- In a worm gearbox, it fills the space between a ball bearing and the pilot of the gear motor, and so stops the bearing moving toward the motor.
- Housing bore 18.99 mm.
- Bearing 8 x 19 x 6; its outer ring is 12.1 mm inside, its inner ring 11.5 mm outside, and the inner ring turns.
- Motor pilot 18.94 mm across; the distance from bearing to pilot is 4.1 mm.
- About 0.1 mm of end play must remain, so that the motor screws don't load the bearing.
- Worm thrust up to 470 N.
- Inside a greased housing.
- One per carriage, 1,500 a year.

The ring may press only on the outer race. A 15 mm bore keeps it well away from the turning inner ring, and an outside of 18.9 mm slides into the housing. With the edges broken, 72 mm² of end face remain, so 470 N makes 6.5 MPa. Aluminium is enough.

The length is 4.0 mm in a gap of 4.1, which leaves the end play only while every part has its nominal size. The gap is what two bearings, the 22 mm worm and the 2.5 mm pilot leave of a bore 40.6 mm deep, and each bearing may be 0.12 mm narrower than 6. A ring of fixed length can therefore leave 0.34 mm of play, and with full-width bearings a bore 0.1 mm too shallow leaves none. So each ring must be parted off at 4.5 mm and faced to 0.1 mm less than the gap measured in its own gearbox; 4.0 is the nominal result. This is why it is a separate ring: the end play is set by facing one small part, not by holding the depth of the bore. It is turned from tube, so there is little to bore out, then parted off and faced.

CAD program (build123d, mm):

```python
"""Bearing spacer."""

from build123d import *

WORM_L = 20
BOX_RIGHT = 23.6
WORM_SEAT = WORM_L / 2 + 1
MOTOR_PILOT = 2.5
END_PLAY = 0.1


def outline(points, radius=0):
    """A sketch through corner points; a third number rounds that corner."""
    with BuildSketch() as sketch:
        with BuildLine():
            Polyline(*[p[:2] for p in points], close=True)
        make_face()
        for p in points:
            if r := p[2] if len(p) > 2 else radius:
                fillet(sketch.vertices().sort_by_distance((*p[:2], 0))[0], r)
    return sketch.sketch


def turned(profile, mode=Mode.ADD):
    """Revolves (radius, z) points about z."""
    revolve(Plane.XZ * outline(profile), Axis.Z, mode=mode)


def tube(outer, bore, z0, z1, edge=0.3):
    """The profile of a ring or, without a bore, of a pin, with its edges broken."""
    r, b = outer / 2, bore / 2
    inside = [(b + edge, z1), (b, z1 - edge), (b, z0 + edge), (b + edge, z0)] if bore else [(0, z1), (0, z0)]
    return [(r - edge, z0), (r, z0 + edge), (r, z1 - edge), (r - edge, z1), *inside]


with BuildPart() as spacer:
    turned(tube(18.9, 15, 0, BOX_RIGHT - WORM_SEAT - 6 - MOTOR_PILOT - END_PLAY))

result = spacer.part
```
